Wanted: a 7-inch propeller for a training drone that turns clockwise seen from above. Two go on each craft, 2,000 a year plus many spares, because students break them.

It sits on a flat face 13 mm across. An M5 shaft rises 13.5 mm from that face, and a lock nut 5 mm high with a 10.5 mm flange clamps the hub and drives it by friction. The motor's rim, 33.2 mm across, lies 1 mm below the seat. The next rotor of the same size has its axis 190 mm away.

Each rotor carries 5.3 N in hover and must reach at least 16 N. The craft should fly at 100 km/h. The motor turns at up to 21,500 rpm under load and gives about 0.31 N m at its peak. Air is at -20 to 50 °C.

Speed fixes the pitch. At 358 rev/s, 100 km/h needs 78 mm of advance a turn before any slip; about 102 mm leaves a margin. With three blades on 178 mm I estimate 21 N for up to 0.28 N m, close to the motor's limit, so more pitch isn't open to me. Tips pass the next rotor's by 12 mm.

Each blade weighs about 2.1 g, centred 36 mm out: 0.0021 × 0.036 × 2251² is roughly 385 N of pull. The roots therefore thicken from 3.2 mm at 13 mm radius to over 5 mm inside the hub. I estimate 26 MPa there, to be proved by a spin test.

PA6-GF30 is stiff enough, and moulding makes spares cheap. The hub is 13.6 mm across and 7 mm high, leaving thread beyond the nut. Three pockets from below thin its thick parts between the blades, so the pull still runs into solid plastic. The 5.05 mm bore is reamed to centre it on the shaft. Trailing edges are 0.4 mm or more measured upright, and nowhere thinner than about 0.35 mm square to the sloping blade, so that they fill.

CAD program (build123d, mm):

```python
"""Propeller CW."""

import math
from build123d import *

HUB_D, HUB_H, HUB_BORE, HUB_TAPER, BLADES = 13.6, 7, 5.05, 0.12, 3  # fits the M5 motor shaft
HUB_POCKET_R, HUB_POCKET_W, HUB_POCKET_H, HUB_POCKET_ARC = 4.6, 1.5, 5.2, 24  # between the blades, whose pull goes into solid hub
BLADE = [(2.6, 2, -2, 3.6, 3.2, 4, 2), (5, 4.2, -4.2, 3.8, 2.6, 5.8, 3.2), (6.5, 5.4, -5.3, 4, 2.1, 5.4, 2.8), (7.5, 5.4, -4.9, 4.2, 1.7, 4.4, 1.8), (9, 5.9, -5, 4.4, 1.2, 3.8, 1.2),
         (13, 7.2, -5.7, 4.9, 0.6, 3.2, 0.7), (21, 9.2, -7.2, 5.6, -0.2, 2.6, 0.5), (34, 11, -7.5, 6.2, -0.4, 2, 0.4), (48, 11.4, -5.6, 6.2, 0.7, 1.6, 0.4), (62, 10.3, -3, 5.6, 2.1, 1.3, 0.4),
         (74, 8.2, -1.6, 5, 2.9, 1.1, 0.4), (83, 5.4, -1.5, 4.4, 3.2, 0.9, 0.4), (87, 3.2, -1.5, 4, 3.3, 0.8, 0.4), (88.9, 1, -1.3, 3.7, 3.4, 0.6, 0.4)]
BLADE_CAMBER = 0.04  # share of the chord
AEROFOIL = [(0.02, 0.39), (0.1, 0.78), (0.3, 1), (0.6, 0.75), (0.85, 0.33), (1, 0)]  # NACA four-digit: share of the chord, share of the thickness
UP = (Align.CENTER, Align.CENTER, Align.MIN)


def blade_section(radius, lead, trail, z_lead, z_trail, thickness, tail):
    """A cambered aerofoil with a round nose and a thin, rounded tail. It lies on its radius; the two end sections are flat."""
    chord, wrapped = lead - trail - tail / 2, BLADE[0][0] < radius < BLADE[-1][0]

    def at(t, share, side):
        y, half = lead - chord * t, (tail * t + (thickness - 0.3 * tail) * share) / 2
        middle = z_lead + (z_trail - z_lead) * t + 4 * BLADE_CAMBER * chord * t * (1 - t)
        return Vector(math.sqrt(radius ** 2 - y ** 2) if wrapped else radius, y, middle + side * half)

    stations = [(t, share, -1) for t, share in AEROFOIL[::-1]] + [(0, 0, 0)] + [(t, share, 1) for t, share in AEROFOIL]
    skin = Edge.make_spline([at(*s) for s in stations], parameters=[1 + side * math.sqrt(t) for t, _, side in stations])
    return Wire([skin, Edge.make_spline([skin @ 1, skin @ 0], [(skin % end) * 2 * tail for end in (1, 0)], parameters=[0, 1], scale=False)])


def blade():
    return Solid.make_loft([blade_section(*row) for row in BLADE])


def make_propeller_ccw():
    """Turns anticlockwise seen from above; z = 0 sits on the bell."""
    lofted = blade()
    with BuildPart() as propeller:
        Cone(HUB_D / 2, HUB_D / 2 - HUB_TAPER, HUB_H, align=UP, rotation=(0, 0, 180))
        with PolarLocations(0, BLADES):
            add(lofted)
        Hole(HUB_BORE / 2)
        for k in range(BLADES):
            with BuildSketch(Plane.XY.rotated((0, 0, (k + 0.5) * 360 / BLADES))):
                SlotArc(Edge.make_circle(HUB_POCKET_R, start_angle=-HUB_POCKET_ARC / 2, end_angle=HUB_POCKET_ARC / 2), HUB_POCKET_W)
            extrude(amount=HUB_POCKET_H, dir=(0, 0, 1), taper=1, mode=Mode.SUBTRACT)
    return propeller.part


result = mirror(make_propeller_ccw(), Plane.XZ)
```
